At the top of a survey boat's mast, one part carries three instruments and closes the housing below it. Positions are from the mast's axis; 25 are needed a year.

On top:
- Satellite antenna, eight-sided, 106 mm across flats, 260 g, held on the axis by an M6 screw from below. Its cable plug, 15 mm in diameter, hangs through 30 mm aft of the axis. A guard ring, 115 mm across flats, stands round it, and a sponge gasket seals the antenna to the plate round both plug and screw.
- Compass, 66 mm in diameter, 50 g, with two M3 threads 40 mm apart athwart. Centre at least 120 mm ahead, with nothing magnetic around it. Its cable leaves below, 14 mm to port and 16 mm aft of its centre, through an 8 mm bush.

Underneath:
- Housing, 106 mm across flats, sealed by a gasket; four M3 screws come up on a 62 mm square.
- Camera, 24 by 22 mm, with two M3 threads 14 mm apart, ahead of the housing.

Knocks of 20 N; sun and rain.

Everything here mounts on one level, so a flat plate will do. I laser-cut it from 5052-H32 aluminium, which is not magnetic and resists weather, then drill and tap it, and powder-coat it with the four M3 threads plugged.

Over the housing the plate is an octagon, 116 mm across flats, just wider than the guard ring. An arm 82 mm wide runs forward and ends in a half round about the compass's centre, 128 mm ahead. That leaves 8 mm of plate round the compass as a guard.

The camera's two holes lie 76 mm ahead, so its body starts at 65 mm, clear of the housing's front at 53 mm.

The thickness is 4.76 mm. The housing's four screws thread straight into it with eight turns of M3, so no nuts are needed under the antenna. It also keeps the plate stiff over its gasket.

An 18 mm hole passes the antenna's plug, 6.6 mm its M6 screw, and 8 mm the compass lead's bush.

The part in OpenSCAD (millimetres):

```openscad
// Head plate.

$fn = 96;

HEAD_SCREW_PITCH = 62;
PLATE_FLATS = 116;
PLATE_T = 4.76;
ARM_REACH = 128;
ARM_W = 82;
COAX_AT = [0, 30];
COAX_HOLE = 18;
LEAD_HOLE = 8;
COMPASS_PITCH = 40;
COMPASS_LEAD = [14, 16];
CAMERA_REACH = 76;
CAMERA_PITCH = 14;
CLEAR_3 = 3.4;
CLEAR_6 = 6.6;
SIDES = [1, -1];  // port, starboard

function corners(pitch_x, pitch_y) =
    [for (i = SIDES, j = SIDES) [i * pitch_x / 2, j * pitch_y / 2]];

HEAD_SCREWS = corners(HEAD_SCREW_PITCH, HEAD_SCREW_PITCH);
COMPASS_SCREWS = [for (side = SIDES) [side * COMPASS_PITCH / 2, -ARM_REACH]];
CAMERA_SCREWS = [for (side = SIDES) [side * CAMERA_PITCH / 2, -CAMERA_REACH]];
LEAD_AT = [COMPASS_LEAD[0], COMPASS_LEAD[1] - ARM_REACH];

// A square with its corners cut and rounded, in the shape of the satellite antenna.
module octagon(flats, radius = 10) {
    a = flats / 2;
    b = a - 0.27 * flats;
    offset(r = radius) offset(delta = -radius)
        polygon([
            [a, -b], [a, b], [b, a], [-b, a],
            [-a, b], [-a, -b], [-b, -a], [b, -a]
        ]);
}

module arm() {
    hull()
        for (y = [0, -ARM_REACH])
            translate([0, y]) circle(d = ARM_W, $fn = 192);
}

module holes(spots, d) {
    for (spot = spots)
        translate(spot) circle(d = d);
}

linear_extrude(height = PLATE_T)
    difference() {
        union() {
            octagon(PLATE_FLATS);
            arm();
        }
        circle(d = CLEAR_6);
        holes(concat(COMPASS_SCREWS, CAMERA_SCREWS), CLEAR_3);
        holes(HEAD_SCREWS, 3);
        holes([LEAD_AT], LEAD_HOLE);
        holes([COAX_AT], COAX_HOLE);
    }
```
